A lever locks each folding arm of a spraying drone. As the lever closes, this roller rides over centre onto a seat and then holds the arm open in flight.

It turns on a hardened 5 mm dowel that spans a window 18 mm wide in the lever. The seat is the flat point, 4 mm across, of a hard M6 set screw. It presses on the middle of the roller. The screw comes out of a face 4.3 mm from the dowel's axis and can be set from flush to about 1 mm proud. The window leaves at least 6.5 mm of room round the axis.

The load is about 2 kN in hover and 4 kN at full thrust, with a few closings a day. It is greased, but spray and rinse water reach it. 400 a year are wanted.

A small hard point pressing on a cylinder makes this a question of hardness. I turn the roller from 420 stainless and harden it to 50 HRC, which also suits the wet.

An 8 mm diameter puts its face 4 mm from the axis, so the screw stands 0.3 mm proud and can still be set either way. The bore is 5.1 mm, free on the dowel. Length is 17.6 mm, which leaves 0.4 mm in the window and keeps the roller from wandering.

With 4 kN on the middle 4 mm of an 18 mm span, bending is 16 N m. The ring's section modulus is 42 mm³, so even if the dowel took no share of the bending, stress would be about 380 MPa, well within the hardened steel.

Contact is the harder case: about 2,100 MPa in hover and 3,000 MPa at full thrust. That may leave a faint flat, which turning the screw takes up. One outer edge is broken by 0.3 mm.

The part in CadQuery (millimetres):

```python
"""Latch roller."""

import cadquery as cq

ROLLER_D = 8
LUG_Z = 8
HOOK_PLAY = 2
ROLLER_L = 2 * LUG_Z + HOOK_PLAY - 0.4
ROLLER_BORE = 5.1

result = (
    cq.Workplane("XY")
    .circle(ROLLER_D / 2)
    .circle(ROLLER_BORE / 2)
    .extrude(ROLLER_L)
    .faces(">Z")
    .edges(cq.selectors.RadiusNthSelector(-1))
    .chamfer(0.3)
)
```
